- A pull handle under a drone's battery. With the hatch off, one finger swings it down and pulls the battery, with its power plug, off the aircraft's socket.
- It pivots in two eyes on the battery's underside. Datum: midway between them, on their common axis.
- Each eye is 4 mm long with a 1.8 mm bore, from 6.75 to 10.75 mm either side of the datum.
- The axis lies 1.1 mm below the battery's underside. The closed hatch lies 3 mm below that underside, and the handle must fold flat in between.
- Load: the pull that parts a 60 A XT60 connector, square to the battery.
- Gloved hands; sea water collects here.
- 100 a year.

There are 3 mm between battery and hatch, and a finger must still get hold. A strap would fit but gets lost or trapped under the hatch. A wire loop lies flat and stays where it belongs.

With 1.5 mm wire on the given axis, the folded loop reaches 1.85 mm below the battery, so the hatch clears it by more than a millimetre and keeps it from dropping. I use hard-drawn 316, since water stands here and the loop must spring.

The legs are 26 mm apart and end in a half circle, 30 mm from the axis: room for a gloved fingertip, which fills the arch and spreads the pull. Both ends turn inward with a 2.25 mm bend that begins right at the eye's outer face, and pass 1 mm beyond its inner face. To fit the bail, one end goes into its eye first, and the other leg is sprung out by 5 mm to snap in. The pull on a tight connector is still to be tested.

CAD program (CadQuery, mm):

```python
"""Battery bail. Hard-drawn wire, about its two ends (y); the hatch holds it flat."""

import cadquery as cq

ROD_D = 1.5
ROD_BEND_R = 2.25
BAIL_WIDTH = 26
BAIL_LENGTH = 30
BAIL_END = 5

half, straight = BAIL_WIDTH / 2, BAIL_LENGTH - BAIL_WIDTH / 2
bend = half - ROD_BEND_R
path = (
    cq.Workplane("XY")
    .moveTo(0, -(bend - BAIL_END))
    .lineTo(0, -bend)
    .tangentArcPoint((ROD_BEND_R, -half), relative=False)
    .lineTo(straight, -half)
    .threePointArc((BAIL_LENGTH, 0), (straight, half))
    .lineTo(ROD_BEND_R, half)
    .tangentArcPoint((0, bend), relative=False)
    .lineTo(0, bend - BAIL_END)
)

result = cq.Workplane("XZ").workplane(offset=bend - BAIL_END).circle(ROD_D / 2).sweep(path)
```
